Needed: 3,000 a year, two in each robot arm. The part takes a servo motor's torque into a reducer.

- Datum: the motor's mounting face, z along its shaft.
- Shaft: 32 mm, 58 long, with a 35 mm shoulder up to z = 6, on which the part sits. Its key is 10 mm wide, stands 3 mm proud and lies between z = 12 and 52. A dimple for a dog-pointed M8 set screw lies opposite the key at z = 32.
- It drives three planet wheels at once: 63 teeth, module 1.25, 20°, 14 mm wide, from z = 86 to 100, their axes 50.6 mm from the shaft's. The step must be 3.5 to 1.
- Peak torque 80 Nm, either way; speed about 3,000 rpm.
- Runs in gear oil, which must not creep through to the shaft.
- Goes in with the motor through a 180 mm hole.

A step of 3.5 to 1 fixes 18 teeth. At their 11.25 mm pitch radius, 80 Nm gives 7.1 kN, or 2.4 kN for each planet. That bends a tooth root to about 2,370 / (14 × 1.25 × 0.31) = 440 MPa, so the teeth are hobbed in 16MnCr5, case-hardened and ground. They are 18 mm wide and overlap the planets by 2 mm at each end.

The root circle is only 19.4 mm, smaller than the motor's shaft, so the teeth must stand beyond the shaft's end. A 56 mm hub holds the shaft in a blind bore, so that no oil creeps in from the toothed end. The bore is 0.03 mm under size and shrunk on; a key and the M8 set screw secure it. But the hub stands in the same oil, and the screw's hole and the keyway's open end both lead to the shaft. So the screw goes in with sealant on its thread, once the hub is cold, and a bead of oil-proof silicone, which stands the heat of the warm hub, fills the keyway's last 6 mm. It is laid on the shaft at the key's end nearest the motor, as wide as the key and a little higher, just before the hub goes on.

A cone at the hub's end and a 19 mm neck let a hob of up to 50 mm run out. The grinding wheel must be as small, or it strikes the hub. The neck shears at 59 MPa under peak torque. Inside, a groove at the bore's end lets the slotted keyway finish.

CAD program (CadQuery, mm):

```python
"""Main pinion."""

import math
import cadquery as cq

LEAD_IN = 0.8  # chamfer at seats and shaft ends
SHRINK = 0.03
MOTOR_SHAFT_D, MOTOR_SHAFT_L, MOTOR_KEY_W = 32, 58, 10
SPUR_MODULE = 1.25
PINION_TEETH = 18
BACKLASH = 0.1
PLANET_Z = 36
PLANET_W = 14
MOTOR_GAP = 50  # from the motor's face to the reducer's
PINION_HUB_D, PINION_HUB_Z, PINION_SHANK_D, PINION_NECK_D, PINION_W = 56, (6, 68), 30, 19, 18
PINION_BORE, PINION_CONE, KEY_PLAY = MOTOR_SHAFT_D - SHRINK, 11, 0.05  # the cone clears the hob
PINION_KEYWAY, PINION_RUN_OUT = (MOTOR_KEY_W + KEY_PLAY, 19.3), (40.5, 53)  # DIN 6885: width, depth from the axis; the groove where it ends: diameter, from
SET_SCREW_D, SET_SCREW_Z = 8, 32  # it leads to the shaft, so the screw goes in with sealant
MAIN_PINION_Z = MOTOR_GAP + PLANET_Z + PLANET_W / 2


def polar(radius, angle):
    return radius * math.cos(math.radians(angle)), radius * math.sin(math.radians(angle))


def half_tooth(module, teeth, backlash, radius, angle=20):
    """Half the angle that an involute tooth takes up at a radius."""
    pitch_r, pressure = module * teeth / 2, math.radians(angle)
    here, thickness = math.acos(min(1, pitch_r * math.cos(pressure) / radius)), module * math.pi / 2 - backlash
    return math.degrees(thickness / (2 * pitch_r) + math.tan(pressure) - pressure - math.tan(here) + here)


def spur_wheel(teeth, start_z, width):
    """An involute wheel with a tooth on +X."""
    pitch_r = SPUR_MODULE * teeth / 2
    root, tip = pitch_r - 1.25 * SPUR_MODULE, pitch_r + SPUR_MODULE
    start = max(root, pitch_r * math.cos(math.radians(20)))

    def flank(radius, side, tooth):
        return polar(radius, 360 * tooth / teeth + side * half_tooth(SPUR_MODULE, teeth, BACKLASH, radius))

    section = cq.Workplane("XY", origin=(0, 0, start_z)).moveTo(*flank(root, -1, 0))
    for k in range(teeth):
        if k > 0:
            section = section.lineTo(*flank(root, -1, k))
        if start > root:
            section = section.lineTo(*flank(start, -1, k))
        section = (
            section.threePointArc(flank(pitch_r, -1, k), flank(tip, -1, k))
            .lineTo(*flank(tip, 1, k))
            .threePointArc(flank(pitch_r, 1, k), flank(start, 1, k))
        )
        if start > root:
            section = section.lineTo(*flank(root, 1, k))
    return section.close().extrude(width)


# z from the motor's face
start, end = PINION_HUB_Z
hub_r, bore_r, neck_r = PINION_HUB_D / 2, PINION_BORE / 2, PINION_NECK_D / 2
tip_r = SPUR_MODULE * (PINION_TEETH + 2) / 2
first, last = MAIN_PINION_Z - PINION_W / 2, MAIN_PINION_Z + PINION_W / 2
bore_end = MOTOR_SHAFT_L + 1
run_out_r, run_out_z = PINION_RUN_OUT[0] / 2, PINION_RUN_OUT[1]

pinion = (
    cq.Workplane("XZ")
    .polyline([
        (bore_r, start + LEAD_IN),
        (bore_r + LEAD_IN, start),
        (hub_r - LEAD_IN, start),
        (hub_r, start + LEAD_IN),
        (hub_r, end - PINION_CONE),
        (PINION_SHANK_D / 2, end),
        (neck_r, end),
        (neck_r, first),
        (tip_r, first),
        (tip_r, last - LEAD_IN),
        (tip_r - LEAD_IN, last),
        (0, last),
        (0, bore_end),
        (run_out_r, bore_end),
        (run_out_r, run_out_z),
        (bore_r, run_out_z),
    ])
    .close()
    .revolve(360, (0, 0, 0), (0, 1, 0))
)

# tooth gaps
gaps = (
    cq.Workplane("XY", origin=(0, 0, first))
    .circle(hub_r)
    .extrude(PINION_W)
    .cut(spur_wheel(PINION_TEETH, first, PINION_W))
)
pinion = pinion.cut(gaps)

# silicone fills the keyway from the hub's face to the key
keyway_w, keyway_top = PINION_KEYWAY
keyway = cq.Workplane("XY").box(keyway_top, keyway_w, run_out_z, centered=(False, True, False))
pinion = pinion.cut(keyway)

# set screw, from the bore out through the hub's -X side
set_screw = (
    cq.Workplane("YZ", origin=(0, 0, SET_SCREW_Z))
    .circle(SET_SCREW_D / 2)
    .extrude(-(hub_r + 1))
)
pinion = pinion.cut(set_screw)

result = pinion
```
